- Carries all connections and the brake release at the rear of a robot's pedestal.
- Seat: flat pad 134 mm wide, reaching 88 mm above and 89 mm below the datum, the centre of its 96 × 138 mm window. Six M5 threads at x ±55, y −76, 0 and 76; a gasket lies between.
- Heavy connector: 65 × 35 mm cut-out, four M4 screws at 83 × 32 mm, flange 93 × 43 mm.
- Seven-position selector with a flatted M10 bush, M16 push button, two M12 air unions 19 mm across, M5 earth terminal.
- Circuit board of 88 × 54 mm behind it, on four M3 points at 80 × 46 mm.
- IP65, hosed down; plugs are pulled by hand.
- 150 a year.

Everything here is a hole in a flat plate, so I cut it by laser from 3 mm 5052 sheet, which needs no paint. At 124 × 168 mm it covers the window and the gasket and stays inside the pad.

The window decides the arrangement. The board takes the upper half, centred at y 40, with 4 mm left on each side. The heavy connector sits at y −46, where its cable hangs clear of the controls. Selector, button, air unions and earth stud share the strip between; the lower union clears the connector's flange by 1 mm.

Fasteners for connector, earth and board are closed clinch types, so none of their holes needs a seal. Their holes are drilled after tumbling, to keep sharp edges for the clinching. The selector's hole has a flat, so the switch cannot turn. Seven engraved ticks at 30° mark its positions, and the one for OFF is longer.

CAD program (CadQuery, mm):

```python
"""Connector panel."""

import math
import cadquery as cq

CLEARANCE = {3: 3.4, 4: 4.5, 5: 5.5, 6: 6.6, 8: 9, 10: 11}
SHEET = 3.04
PANEL_SIZE = (124, 168)
PANEL_SCREWS = tuple((x, y) for x in (-55, 55) for y in (-76, 0, 76))
SOCKET_Y = -46
SOCKET_CUTOUT = (65, 35)
SOCKET_SCREWS = (83, 32)
SELECTOR_AT, BUTTON_AT, AIR_INLETS, EARTH_AT = (-32, -6), (-5, -6), ((18, -14), (36, -1)), (35.5, -18)
SELECTOR_WAYS, SELECTOR_TICKS, TICK = range(180, -1, -30), (11.5, 14.5, 18), (0.2, 0.3)  # OFF, then brakes 1 to 6; radii: from, to, and to for OFF; width and depth
BOARD_Y = 40
BOARD_SCREWS = (80, 46)
BLIND_NUT = (5.4, 6.4, 11)


def polar(radius, angle):
    return radius * math.cos(math.radians(angle)), radius * math.sin(math.radians(angle))


def grid(size, centre=(0, 0)):
    return tuple((centre[0] + i * size[0] / 2, centre[1] + j * size[1] / 2) for i in (-1, 1) for j in (-1, 1))


def rectangle(size, radius, at=(0, 0)):
    """A plate of the sheet's thickness, with rounded corners."""
    return cq.Workplane("XY").center(*at).rect(*size).extrude(SHEET).edges("|Z").fillet(radius)


def panel_clinch_holes():
    """For the connector's nuts, the earth stud and the board's standoffs: all are closed, and seal their holes."""
    return (BLIND_NUT[0], grid(SOCKET_SCREWS, (0, SOCKET_Y))), (5, (EARTH_AT,)), (4.2, grid(BOARD_SCREWS, (0, BOARD_Y)))


def keyed_circle(d, flat):
    """Round, with a flat that lies so far from the middle toward +x."""
    y = math.sqrt((d / 2) ** 2 - flat**2)
    return cq.Workplane("XY", origin=(*SELECTOR_AT, 0)).moveTo(flat, -y).threePointArc((-d / 2, 0), (flat, y)).close()


panel = (
    rectangle(PANEL_SIZE, 6)
    .cut(rectangle(SOCKET_CUTOUT, 3, (0, SOCKET_Y)))
    .cut(keyed_circle(10.3, 4.4).extrude(SHEET))
)
holes = ((CLEARANCE[5], PANEL_SCREWS), (12.3, AIR_INLETS), (16.3, (BUTTON_AT,))) + panel_clinch_holes()
for d, at in holes:
    panel = panel.faces(">Z").workplane(origin=(0, 0, SHEET)).pushPoints(at).hole(d)

start, end, off = SELECTOR_TICKS
for k, angle in enumerate(SELECTOR_WAYS):
    stop = end if k else off
    tick = (
        cq.Workplane("XY", origin=(*SELECTOR_AT, SHEET))
        .pushPoints([polar((start + stop) / 2, angle)])
        .slot2D(stop - start + TICK[0], TICK[0], angle)
        .extrude(-TICK[1])
    )
    panel = panel.cut(tick)

result = panel
```
